Forty folding handles a year are needed for a round shopping basket that weighs 67 N full and may be snatched up by one handle alone. From the basket's axis, the handle hinges in two wire eyes, 6.5 mm wide inside, at x = 61.2, y = ±168.2 mm. Let go, it must lie down outward on the basket's rim, a ring of 177.8 mm outside radius, and stay within 198 mm. A coil grip 103 mm long goes on its middle, and a hand spreads the load over about 100 mm. It gets wet and is polished with the basket.

Lifted by one handle, each eye pulls with 33.5 N. At the middle the moment is 33.5 × (168.2 - 25) = 4,800 N mm, the 25 mm being the hand's spread. A 5 mm wire has W = 12.3 mm³, so the stress is 390 MPa. Soft 304 would bend; hard-drawn 304 yields at about 750 MPa. A 4 mm wire would reach 760 MPa, so 5 mm it is; a hard snatch is to be tested.

The temper rules out welding, so the handle is one wire, bent cold in one plane. Its ends pass through the eyes and turn 90° into 18 mm hooks that keep them there.

The arms follow a 189 mm radius: outside the rim with nearly 9 mm free for fingertips, and 191.5 mm at the outside. The middle is straight for about 113 mm, enough for the grip. The corners are bent to a 7.5 mm radius, and the ends are chamfered to pass the grip and the eyes.

CAD program (CadQuery, mm):

```python
"""Bail."""

import math
import cadquery as cq

LEAD_IN = 0.5
RING_WIRE = 5
MESH_R = 172
MESH_T = 0.8
MESH_OUT = MESH_R + MESH_T
RING_R = MESH_OUT + RING_WIRE / 2
LOOP_WIRE = 2.5
LOOP_ANGLE = 20
LOOP_R = RING_R + (RING_WIRE + LOOP_WIRE) / 2
BAIL_WIRE, BAIL_R, BAIL_BEND, BAIL_HOOK, BAIL_HOOK_Y = 5, 189, 7.5, 18, 155
BAIL_AXIS = LOOP_R * math.sin(math.radians(LOOP_ANGLE))
GRIP_X = 180


def bail_path():
    # centres of the bends at both ends of the big arc, and where they touch it
    inner_r = BAIL_R - BAIL_BEND
    corner, kink = (
        (x, math.sqrt(inner_r**2 - x**2)) for x in (BAIL_AXIS + BAIL_BEND, GRIP_X - BAIL_BEND)
    )
    arc_start, arc_end = ((x * BAIL_R / inner_r, y * BAIL_R / inner_r) for x, y in (corner, kink))
    return (
        cq.Workplane("XY")
        .moveTo(BAIL_AXIS + BAIL_HOOK, BAIL_HOOK_Y)
        .lineTo(BAIL_AXIS + BAIL_BEND, BAIL_HOOK_Y)
        .tangentArcPoint((BAIL_AXIS, BAIL_HOOK_Y + BAIL_BEND), relative=False)
        .lineTo(BAIL_AXIS, corner[1])
        .tangentArcPoint(arc_start, relative=False)
        .tangentArcPoint(arc_end, relative=False)
        .tangentArcPoint((GRIP_X, kink[1]), relative=False)
        .lineTo(GRIP_X, -kink[1])
        .tangentArcPoint((arc_end[0], -arc_end[1]), relative=False)
        .tangentArcPoint((arc_start[0], -arc_start[1]), relative=False)
        .tangentArcPoint((BAIL_AXIS, -corner[1]), relative=False)
        .lineTo(BAIL_AXIS, -BAIL_HOOK_Y - BAIL_BEND)
        .tangentArcPoint((BAIL_AXIS + BAIL_BEND, -BAIL_HOOK_Y), relative=False)
        .lineTo(BAIL_AXIS + BAIL_HOOK, -BAIL_HOOK_Y)
        .wire()
    )


bail = (
    cq.Workplane("ZY", origin=(BAIL_AXIS + BAIL_HOOK, BAIL_HOOK_Y, 0))
    .circle(BAIL_WIRE / 2)
    .sweep(bail_path())
    .faces("%PLANE")
    .edges()
    .chamfer(LEAD_IN)
)

result = bail
```
